- Keeps a 6 mm air hose off the turning shaft of a robot's hollow wrist.
- Datum: the wrist's axis, heights from its ball joints.
- Shaft: bore 22 mm, top end at +10, turns at up to 670 rpm.
- Fixed casing: two bosses at +11, with M4 threads 29 mm either side of the axis.
- The hose comes in from above at changing angles as the wrist travels, and ends in a fitting whose mouth is at −102.
- Hosed down; the hose flexes at every pick, 100 times a minute.
- Yearly need: 500.

The hose must touch only something that stands still, so a fixed tube lines the turning bore. It is 20 mm outside, which leaves 1 mm all round in the shaft, and 16 mm inside, which is loose round the hose.

The hose bends over the upper mouth at every pick, so that edge is rounded by 5 mm. The tube reaches down to −60 and leaves the hose 42 mm to line up with its fitting.

A flange 3 mm thick rests on the bosses at +11, 1 mm over the shaft's end, and takes the two M4 screws. It is 66 mm long, with flats milled to 26 mm.

Tube and flange are turned in one piece from 6061, so they stay square to each other, then anodised against washing and rubbing.

The model, in CadQuery:

```python
"""Hose guide."""

import cadquery as cq

SIDES = (1, -1)
LEAD = 0.5
CLEAR = {4: 4.5, 5: 5.5, 6: 6.6, 8: 9, 16: 17.5}
GUIDE_D, GUIDE_BORE, GUIDE_END, GUIDE_MOUTH = 20, 16, -60, 5  # a fixed tube keeps the hose off the turning bore
GUIDE_SEAT, GUIDE_TOP, GUIDE_FLANGE, GUIDE_FLATS, GUIDE_SCREW = 11, 14, 66, 26, 29

GUIDE_SCREWS = [(0, s * GUIDE_SCREW) for s in SIDES]


def disc(d, z0, z1):
    return cq.Workplane("XY", origin=(0, 0, z0)).circle(d / 2).extrude(z1 - z0)


guide = (
    disc(GUIDE_FLANGE, GUIDE_SEAT, GUIDE_TOP)
    .union(disc(GUIDE_D, GUIDE_END, GUIDE_SEAT))
    .cut(disc(GUIDE_BORE, GUIDE_END, GUIDE_TOP))
    .faces(">Z").edges(cq.selectors.RadiusNthSelector(0)).fillet(GUIDE_MOUTH)
    .faces("<Z").edges().chamfer(LEAD)
    .faces(">Z").workplane(origin=(0, 0, GUIDE_TOP))
    .pushPoints(GUIDE_SCREWS).hole(CLEAR[4], GUIDE_TOP - GUIDE_SEAT)
    .intersect(cq.Workplane("XY").box(GUIDE_FLATS, 100, 200))
)

result = guide
```
